A sprocket behind the rear wall of a hot spray chamber reaches through an opening and turns the basket inside. Design the housing that keeps the spray in. Sizes count from the wall's outer face and the opening's lower edge.

- Opening: 536 mm wide, 62 mm high.
- Sprocket: 526 mm over its teeth, level, 26 to 32 mm up. Its axis stands 80 mm behind the wall and can swing back a further 18 mm.
- Sprocket, gearbox and motor hang on a lid that closes the housing's top and rear end. This unit is fitted and removed as one, and the sprocket then reaches 183 mm through the wall.
- Lid: its seal lies 64 mm up. Six M6 bolts, 289 mm to either side of the middle, at 16, 220 and 340 mm from the wall. The inner face of its rear end stands 369 mm from the wall, which leaves 4 mm for the seal there.
- Along the wall the lid's seal lies on a ledge, 540 mm long, 20 mm deep and 6 mm thick, its top 64 mm up. It is welded to the wall between the housing's sides.
- The wall is 1.5 mm sheet. Two 3 mm gussets, 262 mm to either side of the middle, are welded under the housing; they run 240 mm back and 76 mm down the wall.
- The unit weighs about 33 kg, centred within 190 mm of the wall.
- Water must run back into the chamber; detergent, 60 °C.
- 40 a year.

With the sprocket reaching 183 mm through the wall, the drive unit can't be lowered in from above; it has to slide in from behind. The housing is therefore a trough, open at the top and the rear, and the lid closes both.

It is one sheet of 2 mm stainless 304, laser-cut with its bolt holes and folded four times into floor, sides and two flanges. The folds leave no seams in the wet part, only the weld to the wall. At the wall the floor's upper face is level with the opening's lower edge, so no lip holds water back. A level floor would keep a film of detergent on it, right up to the lid's rear seal. The floor therefore rises 6 mm from the wall to the rear (1°), and the sides taper from 66 to 60 mm; the sprocket still clears it by 20 mm. The gussets' designer is asked to slope their top edges to suit, 3.9 mm up over their 240 mm.

Inside it is 540 mm wide, 7 mm more than the teeth need on each side. At 365 mm long it still holds the sprocket when that has swung back: 80 + 18 + 263 = 361 mm. The flanges, 30 mm wide, give the lid a seat for its seal and bolts; along the wall the seal lies on the ledge.

The sides, 66 mm high at the wall, also carry the drive: 33 × 9.81 × 190 = 61,500 N·mm on 2,900 mm³ gives 21 MPa. The thin wall needs the gussets: they spread this moment over 142 mm of its height instead of 66 mm, and the pull at the top falls from 930 to 430 N.

CAD program (CadQuery, mm):

```python
"""Wheel box.

x runs back from the wall's outer face, y from the middle. z = 0 is the floor's underside at the wall,
2 mm below the opening's lower edge; only WHEEL_BOX_Z counts from the ground.
"""

import cadquery as cq

SIDES = (-1, 1)  # of the middle
TANK = 2
WHEEL_BOX_Y = 272
WHEEL_BOX_Z = (728, 794)
WHEEL_BOX_L = 365
WHEEL_BOX_FLANGE = 30
FLOOR_RISE = 6  # from the wall to the rear, so that water runs back into the chamber
LID_SCREWS = [(x, s * (WHEEL_BOX_Y + 17)) for s in SIDES for x in (16, 220, 340)]

side, edge, depth = WHEEL_BOX_Y, WHEEL_BOX_Y + WHEEL_BOX_FLANGE, WHEEL_BOX_Z[1] - WHEEL_BOX_Z[0] - TANK
front = [(-edge, depth), (-side, depth), (-side, 0), (side, 0), (side, depth), (edge, depth)]
back = [
    (edge, depth + TANK),
    (side - TANK, depth + TANK),
    (side - TANK, TANK),
    (-side + TANK, TANK),
    (-side + TANK, depth + TANK),
    (-edge, depth + TANK),
]
box = cq.Workplane("YZ").polyline(front + back).close().extrude(WHEEL_BOX_L)

# the floor's rise: a wedge is laid on the level floor, and the same is cut from under it
rise = [(0, 0), (WHEEL_BOX_L, 0), (WHEEL_BOX_L, FLOOR_RISE)]
over, under = [cq.Workplane("XZ").polyline(rise).close().extrude(half, both=True) for half in (side - TANK, side)]
box = box.union(over.translate((0, 0, TANK))).cut(under)

# bends have an inner radius of the sheet's thickness
for s in SIDES:
    for y, z, radius in (
        (side - TANK, TANK + FLOOR_RISE / 2, TANK),
        (side, FLOOR_RISE / 2, 2 * TANK),
        (side, depth, TANK),
        (side - TANK, depth + TANK, 2 * TANK),
    ):
        corner = cq.selectors.NearestToPointSelector((WHEEL_BOX_L / 2, s * y, z))
        box = box.edges(corner).fillet(radius)

box = (
    box.copyWorkplane(cq.Workplane("XY", origin=(0, 0, depth + TANK)))
    .pushPoints(LID_SCREWS)
    .hole(6.6)
)

result = box
```
